- Closes the tail of a greenhouse robot between its wheel guards and carries a charger inside. Two a year.
- Datum: centre of the charging coil behind the panel, x to the right seen from behind, z up.
- In front of it, a steel plate reaching down to z = -86 mm has M6 threads at (±43, ±11) and M5 threads at (±84, -72). A mast foot outside is clamped through the panel by the M6 screws.
- Charger: 0.48 kg, 95 × 42 mm, M5 threads at (-140, 133) and (-57, 133).
- Two aerial leads pass at (±30, 149) in grommets for 12 mm holes.
- The bumper's lower edge is at z = 167. The wheel guards' inner edges stand at x = ±172 for z = 132 to 183 and come in to ±156 at z = 21.
- Wet soil is thrown up from below.

The guards close in toward the bottom, so the panel does too: about 320 mm wide over its folds at the top and 210 mm at the foot. A straight one with folded edges would run into the guards at z = 21.

It is 2 mm S235, cut by laser, folded on the brake and powder-coated. The two slanted edges and the foot have lips turned inward, with 18 mm flats. They stiffen the sheet around the charger and shed splashes. They stop short of each other at the lower corners, so each folds freely. The top edge stays flat and ends 2 mm under the bumper.

The mast's four screws pass through 6.6 mm holes, so the panel is clamped between two steel faces there. Two M5 screws hold its lower part.

The part in CadQuery (millimetres):

```python
"""Rear panel. Drawn from inside (x to the robot's left), origin behind the coil."""

import math

import cadquery as cq

SIDES = (-1, 1)  # left, right
CLEAR = {3: 3.4, 4: 4.5, 5: 5.5, 6: 6.6, 8: 9, 10: 11, 14: 15.5}  # ISO 273, medium
SKIN = 2
PANEL_TOP = 596
PANEL_LOW = 314
PANEL_WIDE = 156
PANEL_NARROW = 101
PANEL_LIP = 18
PANEL_SCREW, LEAD_HOLE, LEAD_HOLE_D = (84, 359), (30, 580), 12
CHARGER_AT = (-98.5, 576)
CHARGER_SCREW = (41.5, -12)
MAST_SCREWS = [(s * 43, t * 11) for s in SIDES for t in SIDES]
COIL_Z = 431


def both_sides(*corners):
    """The corners of a right half, followed by their mirror images."""
    return (*corners, *((-c[0], *c[1:]) for c in reversed(corners)))


def lip(a, b, t, flat):
    """A flange folded up from the edge a-b of a sheet that lies to the left of it."""
    a, b, radius = cq.Vector(*a), cq.Vector(*b), t
    along = (b - a).normalized()
    plane = cq.Plane(origin=b, xDir=cq.Vector(along.y, -along.x, 0), normal=along * -1)
    outer, diagonal = radius + t, math.sqrt(0.5)
    return (
        cq.Workplane(plane)
        .moveTo(0, 0)
        .threePointArc((outer * diagonal, outer - outer * diagonal), (outer, outer))
        .lineTo(outer, outer + flat)
        .lineTo(radius, outer + flat)
        .lineTo(radius, outer)
        .threePointArc((radius * diagonal, outer - radius * diagonal), (0, t))
        .close()
        .extrude((b - a).Length)
    )


top, low = PANEL_TOP - COIL_Z, PANEL_LOW - COIL_Z
a, b = cq.Vector(PANEL_NARROW, low), cq.Vector(PANEL_WIDE, top)
a = a + (b - a).normalized() * 3

result = (
    cq.Workplane("XY")
    .polyline(both_sides((PANEL_NARROW, low), (PANEL_WIDE, top)))
    .close()
    .extrude(SKIN)
    .union(lip((a.x, a.y), (b.x, b.y), SKIN, PANEL_LIP))
    .union(lip((-b.x, b.y), (-a.x, a.y), SKIN, PANEL_LIP))
    .union(lip((3 - PANEL_NARROW, low), (PANEL_NARROW - 3, low), SKIN, PANEL_LIP))
    .pushPoints(MAST_SCREWS)
    .circle(CLEAR[6] / 2)
    .cutBlind(SKIN)
    .pushPoints([(s * PANEL_SCREW[0], PANEL_SCREW[1] - COIL_Z) for s in SIDES])
    .circle(CLEAR[5] / 2)
    .cutBlind(SKIN)
    .pushPoints([(s * CHARGER_SCREW[0] - CHARGER_AT[0], CHARGER_AT[1] + CHARGER_SCREW[1] - COIL_Z) for s in SIDES])
    .circle(CLEAR[5] / 2)
    .cutBlind(SKIN)
    .pushPoints([(s * LEAD_HOLE[0], LEAD_HOLE[1] - COIL_Z) for s in SIDES])
    .circle(LEAD_HOLE_D / 2)
    .cutBlind(SKIN)
)
```
